All cables and air lines enter a robot's base through this panel, which closes the opening at its back to IP67 against a 1 mm gasket. Widths count from the centre line and heights from the floor. The opening spans ±34 mm and 22 to 162 mm high, in a box 188 mm high that narrows from 112 mm wide at the floor to 104 mm at the top. Six M4 threads surround it at ±40.5 mm, at heights 26, 92 and 158. The panel carries a power socket (35 × 82 mm cut-out, 43 × 113 mm flange 4 mm thick, four M4 screws on 32 × 103 mm), two signal sockets with M16 × 1.5 threads and 18 mm hexagons, two air unions with M10 × 1 threads, and an M4 earth screw. Inside, a 62 × 44 mm circuit board stands on four M3 standoffs, 54 × 20 mm apart. 4,000 panels are needed yearly.

One flat plate, 94 × 164 mm with 6 mm corners, covers the opening with a 13 mm land at each side for the gasket. It is laser cut from 5052-H32 sheet, then drilled and tapped, and painted.

I thread the plate itself, so that the sockets need no nuts inside. At 4 mm thick it gives the M16 × 1.5 threads 2.7 turns and the M4 threads nearly six.

The gasket alone does not give IP67, for threads in the panel and around the opening run through to the inside. Screws, standoffs and fittings are set in thread sealant, which closes them. The earth screw is set dry, on a serrated washer that bites through the paint, so its thread alone would let water in and miss IP67. Once it is tight, I therefore have its end covered with sealant from outside, and again whenever it has been loosened.

Seen from inside, the power socket sits 14 mm left of centre. This leaves a strip to the right for the signal sockets and air unions, at 22 mm, and the earth screw, at 18 mm. At least 4.1 mm remains between the socket's flange and the corners of the signal sockets' hexagons. The board goes above the power cut-out, centred 136 mm high.

The power socket's lower screws fall at 16.5 mm, below the opening and over the gasket. M4 × 8 screws pass its 4 mm flange and end flush with the plate, so they do not press into the rubber.

The part in CadQuery (millimetres):

```python
"""Connector plate."""

import cadquery as cq

CLEAR = {3: 3.4, 4: 4.5, 5: 5.5, 6: 6.6}
PANEL, PANEL_SCREW = (-47, 47, 10, 174), 40.5
POWER_AT = (-14, 68)
POWER_CUT = (35, 82)
POWER_BOLTS = (32, 103)
ENCODER_AT, USER_AT, AIR_AT, PANEL_EARTH = (22, 100), (22, 77), [(22, 57), (22, 42)], (18, 29)
BOARD_AT = (0, 136)
BOARD_HOLES = (54, 20)
PANEL_THICK, USER_THREAD, AIR_THREAD = 4, (16, 1.5), (10, 1)

PANEL_HOLES = [(side * PANEL_SCREW, z) for side in (-1, 1) for z in (26, 92, 158)]


def grid(centre, pitch):
    return [(centre[0] + a * pitch[0] / 2, centre[1] + b * pitch[1] / 2) for a in (-1, 1) for b in (-1, 1)]


def rounded_plate(centre, size, r):
    return cq.Workplane("XY").moveTo(*centre).rect(*size).extrude(PANEL_THICK).edges("|Z").fillet(r)


u0, u1, v0, v1 = PANEL
result = (
    rounded_plate(((u0 + u1) / 2, (v0 + v1) / 2), (u1 - u0, v1 - v0), 6)
    .cut(rounded_plate(POWER_AT, POWER_CUT, 3))
    .faces(">Z")
    .workplane(origin=(0, 0, PANEL_THICK))
    .pushPoints(PANEL_HOLES)
    .hole(CLEAR[4])
    # threaded holes, drawn at their thread size
    .pushPoints(grid(BOARD_AT, BOARD_HOLES))
    .hole(3)
    .pushPoints([*grid(POWER_AT, POWER_BOLTS), PANEL_EARTH])  # the earth screw is set dry; sealant covers its outer end
    .hole(4)
    .pushPoints(AIR_AT)
    .hole(AIR_THREAD[0])
    .pushPoints([ENCODER_AT, USER_AT])
    .hole(USER_THREAD[0])
)
```
